Four 12 V batteries slide into a mower's rear box from behind, two beside each other and two on top. One removable part across their rear faces has to keep all four in.

- Each battery is 181 mm wide, 77 mm high and weighs 6.2 kg. Their rear faces are flush.
- Threaded M6 anchors stand left and right, 398 mm apart, level with the joint between the upper and the lower pair. Their faces are flush with the batteries'.
- The anchors are welded, so their spacing may be off by about 1 mm.
- Terminals stick out 50 mm above and below that joint. Keep within 30 mm of it.
- Load: a 30 degree climb, doubled for jolts, presses the batteries rearward with 243 N in all.
- A dealer takes the part off with one spanner.

A straight strip from anchor to anchor runs along the joint between the pairs and touches all four batteries. A flat bar 30 mm high covers 15 mm of each and stays well away from the terminals, which matters for bare steel tools and live studs.

The 243 N spread over 362 mm of batteries bends the bar most in the middle: 122 N x (199 - 90.5) mm = 13 N m. At 4 mm thick its section modulus is 30 x 4² / 6 = 80 mm³, so it sees 165 MPa, under the 235 MPa of S235. At 3 mm it would be 293 MPa and the bar would stay bent.

It is laser-cut, 422 mm long, with rounded corners and no bends, since batteries and anchors lie in one plane. The two holes are 8 mm for M6 bolts, so the bar goes on even when the welded anchors have drifted. Powder coat covers it. Once the leads are off, two bolts free all four batteries.

The model, in CadQuery:

```python
"""Battery bar."""

import cadquery as cq

SIDES = (1, -1)  # left, right
PLATE = 4
SHEET = 2
LOOSE_M6 = 8  # where the bolts of a weldment have to meet
CELL_L = 181
PAD_GAP = 4
TUNNEL_HALF = CELL_L + PAD_GAP + SHEET
BAR_BOLT_X = TUNNEL_HALF + 12


result = (
    cq.Workplane("XY")
    .box(2 * BAR_BOLT_X + 24, 30, PLATE)
    .edges("|Z")
    .fillet(5)
    .faces(">Z")
    .workplane(origin=(0, 0, 0))
    .pushPoints([(s * BAR_BOLT_X, 0) for s in SIDES])
    .hole(LOOSE_M6)
)
```
